The last link of a robot arm joins the wrist to the tool flange and houses a circuit board. Heights are from the wrist face, angles from the button.

- Wrist: Ø71.9 mm spigot, 3 high; eight M3 screws on Ø82, entering 6 mm; 3 mm dowel at 9.5°, midway between screws; a lip seal that rubs on the ring's face at about Ø94; zero mark at 0°, outside the seal.
- Board: Ø72, underside at 11, four M3 screws on Ø64 at ±67.5° and ±157.5°; live tracks underneath, and a hot shunt at −13°.
- Light ring: bore Ø92.06, glued on from 12 to 16 to keep coolant out, lit from the board's edge.
- Button (M12 × 0.75, head Ø16) at 0° and socket (M16 × 1.5, head Ø19) at 180°, both at 29.
- Tool flange at 44: Ø73.9 spigot, eight M3 on Ø83 from 22.5°, 3 mm dowel at 11°, O-ring 74 × 1.

It passes 96 N m of peak torque amid coolant splashes; 500 a year.

Nearly every surface is round, so I turn the ring from 6061 hollow bar, mill the rest and anodise it against coolant.

The wall runs from Ø74 to Ø92. Its 9 mm hold the tool flange's M3 threads in the middle and give the button and socket a full thread. A Ø96 band up to 12 mm gives the wrist's lip seal a face to run on and forms the shoulder for the light ring. The zero mark, a notch in its rim, stays outside Ø94.5. Four slots, 24 × 3, let the board's light through to the light ring.

At the wrist, eight M3 screws at 3 kN each hold 8 × 3,000 × 0.15 × 0.041 = 148 N m by friction, against 96.

The board lies on an inner ledge with a Ø56 bore. I mill the ledge 0.5 mm lower between the screws, so that live tracks stay off the metal. Outside Ø70 it keeps its full height and carries the board's edge, so no live track may run in the outer 1 mm of the board's underside. One more land is left at −13° to take the shunt's heat.

Flat spot faces, Ø18 and Ø20, seat the button and socket. A groove in the end face holds the O-ring.

The model, in FreeCAD:

```python
"""Tool ring."""

import FreeCAD as App
import Part
from FreeCAD import Vector
from math import cos, radians, sin

PILOT = 3  # height of a centring spigot
LEAD = 0.5  # lead-in chamfer
EDGE = 0.3  # broken edge
PITCH = {2: 0.4, 2.5: 0.45, 3: 0.5, 4: 0.7, 5: 0.8, 6: 1, 8: 1.25}


class JointSize:
    """Sizes of a joint, in the joint's own axes. The ring uses only those of its neck, pilot, screw circle, dowel and zero mark."""

    def __init__(self, name):
        def size(large, small):
            return large if name == "Large" else small

        # Housing and cap
        self.shell_d = size(145, 97)
        self.neck_d = self.shell_d - 1
        self.mark_d = size(4, 3)

        # Output flange and wire tube
        self.pilot_d = size(112, 72)
        self.bolt_r, self.bolts, self.bolt_m = size((62.5, 12, 5), (41, 8, 3))
        self.bolt_thread = size(12, 7)
        self.neck_clock = size(0, 9.5)  # brings the neck's screws under the gear's notches
        self.dowel_d, self.dowel_length = size((4, 10), (3, 8))


SMALL = JointSize("Small")
TOOL_D, TOOL_BAND, TOOL_RING_LENGTH = 92, 12, 44
LIGHT_WIDTH = 4
WINDOW_LENGTH, WINDOW_WIDTH, WINDOW_DEPTH = 24, 3, 11.5  # under the light ring
TOOL_BORE, TOOL_LEDGE, TOOL_LEDGE_BORE, TOOL_BOARD_SCREW_R = 74, 11, 56, 32
TOOL_BOARD_ANGLES = (67.5, -67.5, 157.5, -157.5)
RELIEF_R, RELIEF_WIDTH, RELIEF_DEPTH = 30, 10, 0.5  # of the ledge, under the tool board
SHUNT_ANGLE = -13  # a land under the board's shunt takes its heat
SCREW_LAND, SHUNT_LAND = 16, 20  # degrees from a land's middle to the centres of the reliefs' ends
TOOL_SCREW_R = 41.5
TOOL_DOWEL_ANGLE = 11
TOOL_ORING_CORD = 1
BUTTON_HEIGHT, SPOT_FACE = 29, 1.5


def polar(r, angle, z=0):
    return Vector(r * cos(radians(angle)), r * sin(radians(angle)), z)


def around(r, angles):
    return [polar(r, angle) for angle in angles]


def evenly(count, start=0):
    return [start + 360 * k / count for k in range(count)]


def top(z):
    return App.Placement(Vector(0, 0, z), App.Rotation())


def underside(z):
    return App.Placement(Vector(0, 0, z), App.Rotation(Vector(1, 0, 0), 180))


def side(r, angle, z):
    """A plane that faces outward at that place on a round wall; its x points down."""
    turn = App.Rotation(Vector(0, 0, 1), angle) * App.Rotation(Vector(0, 1, 0), 90)
    return App.Placement(polar(r, angle, z), turn)


def clocked(face, angle):
    return face * App.Placement(Vector(0, 0, 0), App.Rotation(Vector(0, 0, 1), angle))


def half_section(*corners):
    """The face of a round piece from corners (diameter, z) or (diameter, z, chamfer)."""
    places = [Vector(corner[0] / 2, 0, corner[1]) for corner in corners]
    points = []
    for k, corner in enumerate(corners):
        here = places[k]
        if len(corner) == 3:
            for other in (places[k - 1], places[(k + 1) % len(places)]):
                points.append(here + (other - here).normalize() * corner[2])
        else:
            points.append(here)
    return Part.Face(Part.makePolygon(points + points[:1]))


def drilled(kind, d, depth):
    """Diameter and full depth of the drill that goes before a tap or reamer."""
    if kind == "tap":
        pitch = PITCH[d]
        return round(d - pitch, 2), depth + 2 * pitch
    if kind == "ream":
        return round(d - 0.2, 1), depth + 0.7
    return d, depth


def holes(kind, face, spots, d, depth, through=False):
    """Cutters for a hole pattern that goes down from a face."""
    drills = [(d, depth)]
    if kind != "sink" and not through:
        drills.append(drilled(kind, d, depth))
    return [Part.makeCylinder(bore / 2, deep, spot, Vector(0, 0, -1)).transformed(face.toMatrix())
            for spot in spots for bore, deep in drills]


def link_spots(j):
    return around(j.bolt_r, evenly(j.bolts, 180 / j.bolts))


def link_threads(j, face):
    """Threads and dowel hole of a face that takes an output flange or a tube's flange."""
    return [*holes("tap", face, link_spots(j), j.bolt_m, j.bolt_thread),
            *holes("ream", face, [Vector(j.bolt_r, 0, 0)], j.dowel_d, j.dowel_length / 2 + 0.5)]


def tool_face():
    return clocked(underside(0), -SMALL.neck_clock)


def tool_screw_spots():
    return around(TOOL_SCREW_R, evenly(8, 22.5))


def tool_dowel_spot():
    return polar(TOOL_SCREW_R, TOOL_DOWEL_ANGLE)


def tool_board_spots():
    return around(TOOL_BOARD_SCREW_R, TOOL_BOARD_ANGLES)


def ledge_reliefs():
    """From and to, in degrees, of the reliefs that keep the ledge off the tool board's tracks and vias."""
    lands = sorted([(SHUNT_ANGLE, SHUNT_LAND), *((angle, SCREW_LAND) for angle in TOOL_BOARD_ANGLES)])
    starts, ends = [angle + half for angle, half in lands], [angle - half for angle, half in lands]
    return list(zip(starts, [*ends[1:], ends[0] + 360]))


def tool_ring_holes():
    wall = (TOOL_D - TOOL_BORE) / 2
    centre = [Vector(0, 0, 0)]
    return [*link_threads(SMALL, tool_face()),
            # board threads
            *holes("tap", underside(PILOT + LEAD), tool_board_spots(), 3, TOOL_LEDGE - PILOT - LEAD, True),
            # zero mark
            *holes("sink", underside(0), [Vector(SMALL.neck_d / 2 + SMALL.mark_d / 4, 0, 0)], SMALL.mark_d, SMALL.mark_d),
            # flange threads
            *holes("tap", top(TOOL_RING_LENGTH), tool_screw_spots(), 3, 8),
            # tool flange's dowel
            *holes("ream", top(TOOL_RING_LENGTH), [tool_dowel_spot()], SMALL.dowel_d, SMALL.dowel_length / 2 + 0.5),
            # button spot face and thread, M12 x 0.75
            *holes("sink", side(TOOL_D / 2, 0, BUTTON_HEIGHT), centre, 18, SPOT_FACE),
            *holes("tap", side(TOOL_D / 2 - SPOT_FACE, 0, BUTTON_HEIGHT), centre, 12, wall, True),
            # socket spot face and thread, M16 x 1.5
            *holes("sink", side(TOOL_D / 2, 180, BUTTON_HEIGHT), centre, 20, SPOT_FACE),
            *holes("tap", side(TOOL_D / 2 - SPOT_FACE, 180, BUTTON_HEIGHT), centre, 16, wall, True)]


def window_faces():
    return [side(TOOL_D / 2, angle, TOOL_BAND + LIGHT_WIDTH / 2) for angle in evenly(4)]


def window(face):
    """Cutter for a slot that lies along the wall."""
    r, y = WINDOW_WIDTH / 2, (WINDOW_LENGTH - WINDOW_WIDTH) / 2
    a, b, c, d = Vector(r, -y, 0), Vector(r, y, 0), Vector(-r, y, 0), Vector(-r, -y, 0)
    outline = Part.Wire([Part.LineSegment(a, b).toShape(),
                         Part.Arc(b, Vector(0, y + r, 0), c).toShape(),
                         Part.LineSegment(c, d).toShape(),
                         Part.Arc(d, Vector(0, -y - r, 0), a).toShape()])
    return Part.Face(outline).extrude(Vector(0, 0, -WINDOW_DEPTH)).transformed(face.toMatrix())


def relief(start, end):
    """Cutter for a curved slot in the ledge."""
    half, middle = RELIEF_WIDTH / 2, (start + end) / 2
    inner, outer = RELIEF_R - half, RELIEF_R + half
    z = TOOL_LEDGE
    start_tip = polar(RELIEF_R, start, z) + polar(half, start - 90)
    end_tip = polar(RELIEF_R, end, z) + polar(half, end + 90)
    outline = Part.Wire([Part.Arc(polar(outer, start, z), polar(outer, middle, z), polar(outer, end, z)).toShape(),
                         Part.Arc(polar(outer, end, z), end_tip, polar(inner, end, z)).toShape(),
                         Part.Arc(polar(inner, end, z), polar(inner, middle, z), polar(inner, start, z)).toShape(),
                         Part.Arc(polar(inner, start, z), start_tip, polar(outer, start, z)).toShape()])
    return Part.Face(outline).extrude(Vector(0, 0, -RELIEF_DEPTH))


groove_d, groove = TOOL_BORE + 2.8 * TOOL_ORING_CORD, TOOL_RING_LENGTH - 0.8 * TOOL_ORING_CORD
section = half_section((SMALL.pilot_d, 0, LEAD), (SMALL.neck_d, 0, EDGE), (SMALL.neck_d, TOOL_BAND), (TOOL_D, TOOL_BAND),
                       (TOOL_D, TOOL_RING_LENGTH, EDGE), (groove_d, TOOL_RING_LENGTH), (groove_d, groove),
                       (TOOL_BORE, groove), (TOOL_BORE, TOOL_LEDGE),
                       (TOOL_LEDGE_BORE, TOOL_LEDGE, 2 * RELIEF_DEPTH), (TOOL_LEDGE_BORE, PILOT + LEAD), (SMALL.pilot_d, PILOT + LEAD))
ring = section.revolve(Vector(0, 0, 0), Vector(0, 0, 1), 360)

cutters = [window(face) for face in window_faces()]
cutters += [relief(start, end) for start, end in ledge_reliefs()]
cutters += tool_ring_holes()
for cutter in cutters:
    ring = ring.cut(cutter)

result = ring.removeSplitter()
Part.show(result)
```
